Half of an ROV's bow cover is wanted, for the starboard side. It holds buoyancy foam that lifts with about 7 N, and keeps lines off the arm's gears. In mm: x forward, y to port of the centre line, z above the skid soles.

- It meets the port half at y 0 and must come off sideways with its foam, once the bow thruster on its side is unbolted.
- Two 2.9 mm screws enter a bracket's top at x 126 and 149, y −26, z 238.
- Aft, a tie 12 mm wide can clamp it round a 45 mm drive tube at y 0, z 210.
- Foam is glued to it on faces at y −67 (near x 81) and y −69 (near x 137), both around z 208.
- A gear 37 mm in diameter turns at y 0, z 245, x 129 to 137. A 32 mm arm leaves forward on that axis from x 148. Below it, from x 161 forward, stand the bracket's ledge and a camera pod, out to y −42.5 and from z 144 to 214. Between the ledge and the arm lies the arm's bed, out to y −21.5.
- A lift thruster below draws water from above, round x 18, y −126.
- It floods; two a year.

A curved shell that carries only 7 N and floods freely can be thin: the skin is about 2 mm of PETG, 2.2 on the flat side, printed in filament without a tool. The flat seam stands on the printer's bed, and the side wall closes at the top. There it is a flat roof about 74 mm above the bed, with a free lower edge, so it needs supports, which come out through the open underside. The seam stops 0.15 mm short of the centre line, so the halves can't force each other apart.

Aft, a half collar with a 45 mm bore lies on the drive tube, and the steel tie goes round it. Two bosses, 10 mm in diameter, stand on the bracket for the screws.

Pads 24 by 22 mm reach in from the wall to the foam, so the glue has flat faces although the shell curves. The foam's own edge rounds off above z 209 aft and z 213 in front; there the pads stand up to 1.6 mm off it, and the glue must fill that gap. A bulge of 19.5 mm inner radius clears the gear's tips by 1 mm. The lower edge is high aft, at z 184, to keep the thruster's intake open, and drops to about z 140 in front. An opening at the front lets out the arm with its bed, the bracket's ledge and the camera pod.

CAD program (FreeCAD, mm):

```python
"""Starboard fairing."""

import math
import FreeCAD as App
import Part
from FreeCAD import Vector

CLEAR = {2.5: 2.9, 2.9: 3.4, 3: 3.4, 4: 4.5, 4.2: 4.5}  # clearance holes
WRIST_D = 45
UPPER_Z = 245
GEAR_MODULE = 1
GEAR_TEETH = 35
UPPER_DRIVE_Z = UPPER_Z - GEAR_MODULE * GEAR_TEETH
ARM_D = 32
ARM_X = 148
SADDLE_WEB_Z = (172, 238)
SADDLE_Z = (192, 214)
SADDLE_LEDGE = 41
SADDLE_LEDGE_X = 171
SKIN, FAIRING_WAIST, SEAM = 2, 205, 0.15
FAIRING_ROWS = ((28, 54, 246, 2.6), (52, 70, 251, 2.9), (85, 74, 255, 3), (122, 74, 258, 3.1), (138, 74, 258, 3.1), (162, 73, 255, 3.2), (184, 70, 242, 3.5))
FAIRING_HEM = ((0, 184, 0), (44, 184, 10), (60, 194, 15), (118, 188, 24), (139, 138, 6), (200, 142, 0))  # x, z, corner radius
FAIRING_SCREWS = ((126, 26), (149, 26))
FAIRING_BOSS = 10
COLLAR_X = -2
GEAR_HOOD = (108, 124, 21.5)  # where it starts, where it is full, radius
FAIRING_MOUTH = ((150, -1, 0), (157, 21, 20), (166, 36, 6), (200, 36, 0), (200, -1, 0))  # seen from above: x, y, corner radius
AFT_CORE_X, FRONT_CORE_X, CORE_FOOT, GLUE_PAD = (55, 107), (115, 160), 128, (24, 22, 208)  # GLUE_PAD: length, height, middle
CORE_HALF = 84  # under the fairing's hem the foam reaches out to the lift thrusters' intakes
AFT_CORE = ((0.5, 248, 0), (46, 245, 32), (67, 221, 32), (67, 184, 8), (CORE_HALF, 180, 8), (CORE_HALF, CORE_FOOT, 3))  # y, z, corner radius
FRONT_CORE = ((35, 249, 3), (56, 241, 25), (69, 220, 25), (69, 146, 3), (58, 146, 3), (35, 168, 3))
X, Y, Z = Vector(1, 0, 0), Vector(0, 1, 0), Vector(0, 0, 1)


def outline(points):
    """A face through (point, corner radius)."""
    corners = []
    for k, (p, r) in enumerate(points):
        if not r:
            corners.append((p, None, p))
            continue
        a = (points[k - 1][0] - p).normalize()
        b = (points[(k + 1) % len(points)][0] - p).normalize()
        angle = a.getAngle(b) / 2
        reach = r / math.tan(angle)
        middle = p + (a + b).normalize() * (r / math.sin(angle) - r)
        corners.append((p + a * reach, middle, p + b * reach))
    edges = []
    for k, (start, middle, end) in enumerate(corners):
        edges.append(Part.LineSegment(corners[k - 1][2], start).toShape())
        if middle is not None:
            edges.append(Part.Arc(start, middle, end).toShape())
    return Part.Face(Part.Wire(edges))


def block(x0, x1, y0, y1, z0, z1):
    return Part.makeBox(x1 - x0, y1 - y0, z1 - z0, Vector(x0, y0, z0))


def rod(d, at, along, length):
    return Part.makeCylinder(d / 2, length, Vector(*at), along)


def spline(points, first, last):
    """A cubic spline through evenly timed points, with the given end tangents."""
    n = len(points) - 1
    slopes = [first, *[Vector() for _ in range(n - 1)], last]
    for _ in range(40):
        for k in range(1, n):
            slopes[k] = ((points[k + 1] - points[k - 1]) * 3 - slopes[k - 1] - slopes[k + 1]) * 0.25
    poles = [points[0], points[0] + first * (1 / 3)]
    for k in range(1, n):
        poles.append(points[k] * 2 - points[k + 1] + (slopes[k] * 2 + slopes[k + 1]) * (1 / 3))
    poles += [points[n] - last * (1 / 3), points[n]]
    curve = Part.BSplineCurve()
    curve.buildFromPolesMultsKnots(poles, [4] + [1] * (n - 1) + [4], [float(k) for k in range(n + 1)], False, 3)
    return curve.toShape()


def arch(x, half, top, full):
    """The fairing's section at x: upright sides, and a shoulder that is an ellipse at full = 2 and squarer above."""
    fine = [Vector(x, half * math.copysign(abs(math.cos(t)) ** (2 / full), math.cos(t)), FAIRING_WAIST + (top - FAIRING_WAIST) * abs(math.sin(t)) ** (2 / full)) for t in (k * math.pi / 400 for k in range(401))]
    run = [0]
    for a, b in zip(fine, fine[1:]):
        run.append(run[-1] + (b - a).Length)
    step = run[-1] / 12
    crown = [fine[min(sum(r <= run[-1] * k / 12 - 1e-6 for r in run), 400)] for k in range(13)]
    feet = [Vector(x, s * half, CORE_FOOT - 20) for s in (1, -1)]
    sides = Part.makePolygon([crown[-1], feet[1], feet[0], crown[0]])
    return Part.Wire([spline(crown, Z * step, Z * -step), *sides.Edges])


def fairing_row(x):
    """Half width, top and fullness at x, on a curve through the rows that never overshoots them."""
    rates = [[(v - u) / (b[0] - a[0]) for u, v in zip(a[1:], b[1:])] for a, b in zip(FAIRING_ROWS, FAIRING_ROWS[1:])]
    slopes = [rates[0], *([2 * p * q / (p + q) if p * q > 0 else 0 for p, q in zip(a, b)] for a, b in zip(rates, rates[1:])), rates[-1]]
    k = min(sum(row[0] <= x for row in FAIRING_ROWS), len(rates)) - 1
    h = FAIRING_ROWS[k + 1][0] - FAIRING_ROWS[k][0]
    t = (x - FAIRING_ROWS[k][0]) / h
    return [(1 + 2 * t) * (1 - t) ** 2 * a + t * (1 - t) ** 2 * h * p + t * t * (3 - 2 * t) * b + t * t * (t - 1) * h * q for a, b, p, q in zip(FAIRING_ROWS[k][1:], FAIRING_ROWS[k + 1][1:], slopes[k], slopes[k + 1])]


def fairing_body(wall=0):
    """The fairing's outside, or the room a wall's thickness inside it; both ends are rounded off."""
    aft, fore, count, radii = FAIRING_ROWS[0][0] + wall, FAIRING_ROWS[-1][0] - wall, 22, (12 - wall, 7 - wall)
    sections = []
    for k in range(count + 1):
        x = aft + (fore - aft) * (1 - math.cos(math.pi * k / count)) / 2
        half, top, full = fairing_row(x)
        inset = 1.1 * wall + sum(r - math.sqrt(r * r - max(0.92 * r - gap, 0) ** 2) for r, gap in zip(radii, (x - aft, fore - x)))
        sections.append(arch(x, half - inset, top - inset, full))
    return Part.makeLoft(sections, True, False, False, 8)


def gear_hood(wall=0):
    """The bulge over the upper arm's gear."""
    start, full, r = GEAR_HOOD
    x0, x1, x2 = start + wall, full + wall / 3, ARM_X - 1 - wall
    cone = Part.makeCone(8 - wall, r - wall, x1 - x0, Vector(x0, 0, UPPER_Z), X)
    return cone.fuse(rod(2 * (r - wall), (x1, 0, UPPER_Z), X, x2 - x1))


FAIRING_SEAT = SADDLE_WEB_Z[1] + 4

wide, aft = 100, FAIRING_ROWS[0][0]

room = fairing_body(SKIN).fuse(gear_hood(SKIN))
for x, y in FAIRING_SCREWS:
    room = room.cut(rod(FAIRING_BOSS, (x, y, SADDLE_WEB_Z[1]), Z, wide))
for ends, core in ((AFT_CORE_X, AFT_CORE), (FRONT_CORE_X, FRONT_CORE)):  # pads on which the foam is glued
    length, height, middle = GLUE_PAD
    room = room.cut(block((sum(ends) - length) / 2, (sum(ends) + length) / 2, core[3][0], wide, middle - height / 2, middle + height / 2))

half = fairing_body().fuse(gear_hood())
hem = [*FAIRING_HEM, (FAIRING_HEM[-1][0], 300, 0), (FAIRING_HEM[0][0], 300, 0)]
half = half.common(outline([(Vector(x, SEAM, z), r) for x, z, r in hem]).extrude(Y * wide))
half = half.cut(room)
half = half.fuse(rod(WRIST_D + 2 * SKIN, (COLLAR_X, 0, UPPER_DRIVE_Z), X, aft + SKIN / 2 - COLLAR_X))
half = half.cut(block(COLLAR_X, aft + SKIN, -wide, SEAM, 0, 300))
half = half.cut(rod(WRIST_D, (COLLAR_X, 0, UPPER_DRIVE_Z), X, 2 * aft))
chin = [(-1, 0, 0), (SADDLE_LEDGE + 2, 0, 0), (SADDLE_LEDGE + 2, SADDLE_Z[1] + 1, 2), (-1, SADDLE_Z[1] + 1, 0)]
half = half.cut(outline([(Vector(SADDLE_LEDGE_X - 10, y, z), r) for y, z, r in chin]).extrude(X * wide))
half = half.cut(outline([(Vector(x, y, SADDLE_Z[1]), r) for x, y, r in FAIRING_MOUTH]).extrude(Z * wide))
half = half.cut(rod(ARM_D + 2, (ARM_X - 4, 0, UPPER_Z), X, wide))
for x, y in FAIRING_SCREWS:
    half = half.cut(rod(CLEAR[2.9], (x, y, SADDLE_WEB_Z[1]), Z, wide))
    half = half.cut(rod(6.4, (x, y, FAIRING_SEAT), Z, wide))

result = half.removeSplitter().mirror(Vector(0, 0, 0), Y)
Part.show(result)
```
